- Body of a tilting control flap in an oven's front.
- Datum: pivot axis, flap shut; x from the middle, y back, z up.
- Bearings: 5 mm holes, x ±158.6 to 162.1, each open to the front through a 5 mm slot. The axles go in there, and the fascia's skin, fitted afterwards, keeps them in. It swings 52 degrees forward and 2 back.
- Front skin, bonded at y -2.5: x ±158.5, z -6 to 59.5.
- Touch glass 272 x 34 mm, over a key board 250 x 28 with a 36 x 20 display; read from above when open.
- Fixed wall behind: y 31.2. Stop ribs: x ±152.6 to 155.4, y 8 to 31, underside at z 18.4.
- Opening spring: 7 N, 6 mm across, at x -146, z 12, ending at y 3.7.
- Push latch's strike, a 4 mm stem with a 7 mm head: x 147, z 48.
- Cable enters at x -108, z 19; its clip takes a 3.5 mm tapping screw.
- A hand leans on the open edge with 50 N.
- Near electronics: flame-retardant. 20,000 a year.

The keys must vanish when the flap is shut and face a standing user when it is open. So the body is a wedge whose panel falls 40 degrees to the back; tilted by 52, it faces up and 12 degrees forward. The wedge is 29 mm deep behind the pivot, which keeps it off the wall and gives a slope about 41 mm long for the 34 mm glass.

It is moulded in flame-retardant PC-ABS with 2.5 mm walls, open at the front, so the key board goes in there before the skin closes it.

Axles of 4.8 mm are moulded on. Beside them, two tapering webs reach 22 mm back and meet the stop ribs. The 50 N act 49 mm from the pivot and the ribs only 12 mm, so each web takes about 102 N; they are 24.5 mm high at the root for that.

A 16 mm notch lets the cable in without rubbing, and a boss beside it takes the cable's clip.

The model, in CadQuery:

```python
"""Flap housing."""

import math
import cadquery as cq

PLASTIC = 2.5
FLAP_X = 158.5
PIVOT_Y = -35.7
AXLE_D = 4.8
FLAP_SPRING_L = 27.5
WEDGE_X, WEDGE_Y, WEDGE_Z, PANEL_SLOPE, STAY_X, STAY_L = 138, 29, 58, 40, 154, 22
FLAP_SPRING, PUSH_LATCH, FLAP_CABLE = (-146, 12), (147, 48), (-108, 19)
CLIP_BOSS = 8
TRIM_T = 2
LCD_L = 36
FRAME_Y = -TRIM_T - PLASTIC
PILOT = 2.7
SIDES = (-1, 1)

FORE = (0, -1, 0)
AFT = (0, 1, 0)
SLOPE = math.radians(PANEL_SLOPE)
PANEL = cq.Plane((0, -PLASTIC, WEDGE_Z), (1, 0, 0), (0, math.sin(SLOPE), math.cos(SLOPE)))
CLIP = (FLAP_CABLE[0] + 18, WEDGE_Y - PLASTIC - CLIP_BOSS, FLAP_CABLE[1])


def block(x, y, z):
    """A box between three pairs of coordinates."""
    return cq.Workplane("XY", origin=(x[0], y[0], z[0])).box(
        x[1] - x[0], y[1] - y[0], z[1] - z[0], centered=False
    )


def drafted(x, z, root, tip, draft=1):
    """A box of a moulding, which narrows along y from its root to its tip."""
    width, height = x[1] - x[0], z[1] - z[0]
    lean = abs(tip - root) * math.tan(math.radians(draft))
    return (
        cq.Workplane("XZ", origin=(sum(x) / 2, root, sum(z) / 2))
        .rect(width, height)
        .workplane(offset=root - tip)
        .rect(width - 2 * lean, height - 2 * lean)
        .loft(ruled=True)
    )


def boss(place, normal, d, length):
    """A round boss with 1 degree of draft: d across at its place, and wider towards its root behind it."""
    normal = cq.Vector(*normal)
    root = cq.Vector(*place) - normal * length
    root_r = d / 2 + length * math.tan(math.radians(1))
    return cq.Workplane(obj=cq.Solid.makeCone(root_r, d / 2, length, root, normal))


def make_wedge(inset=0):
    """The flap's body under its sloping panel, or the hollow in it."""
    above = cq.Workplane(PANEL).workplane(offset=-inset).rect(400, 200).extrude(100)
    return drafted(
        (inset - WEDGE_X, WEDGE_X - inset), (inset - 5, WEDGE_Z), -PLASTIC, WEDGE_Y - inset
    ).cut(above)


def cable_notch():
    """Opens the wedge's back and floor, so that the key cable touches neither as the flap swings."""
    return drafted((FLAP_CABLE[0] - 8, FLAP_CABLE[0] + 8), (-6, 27), WEDGE_Y, 14)


seat = FRAME_Y - FLAP_SPRING_L - PIVOT_Y
middle = PANEL.toWorldCoords((0, 21, -PLASTIC / 2)).z

housing = (
    block((0.3 - FLAP_X, FLAP_X - 0.3), (-PLASTIC, 0), (-5, WEDGE_Z + 0.5))
    .union(make_wedge())
    .cut(make_wedge(PLASTIC))
    .cut(drafted((-LCD_L / 2 - 2, LCD_L / 2 + 2), (middle - 8.5, middle + 8.5), 0, WEDGE_Y))
    .cut(cable_notch())
    .union(boss(CLIP, FORE, 7, CLIP_BOSS))
)
housing = housing.cut(
    cq.Workplane("XZ", origin=CLIP).workplane(offset=1).circle(PILOT / 2).extrude(-CLIP_BOSS - 1)
)

for s in SIDES:
    axle = cq.Workplane("YZ", origin=(s * (STAY_X + 1), 0, 0)).circle(AXLE_D / 2).extrude(s * 11)

    # the stay, a web that meets the frame's stop
    root_h, tip_h = 20 + 4.5, 2 + 4.5 - STAY_L / 80
    stay = (
        cq.Workplane("XZ")
        .moveTo(s * STAY_X, 20 - root_h / 2)
        .rect(3.4, root_h)
        .workplane(offset=-STAY_L)
        .moveTo(s * STAY_X, 2 - tip_h / 2)
        .rect(2.9, tip_h)
        .loft(ruled=True)
    )
    housing = housing.union(axle).union(stay)

spring_seat = (FLAP_SPRING[0], seat, FLAP_SPRING[1])
spring_pin = cq.Solid.makeCone(2.35, 1.6, 6, cq.Vector(*spring_seat), cq.Vector(*AFT))
housing = (
    housing.union(boss(spring_seat, AFT, 6, seat))
    .union(cq.Workplane(obj=spring_pin))
    .union(boss((PUSH_LATCH[0], 3, PUSH_LATCH[1]), AFT, 8, 3))
)

# the skin shuts the strike's head in
housing = housing.copyWorkplane(
    cq.Workplane("XZ", origin=(PUSH_LATCH[0], -PLASTIC, PUSH_LATCH[1]))
).cboreHole(4.2, 7.2, 1.2, PLASTIC + 3)

result = housing
```
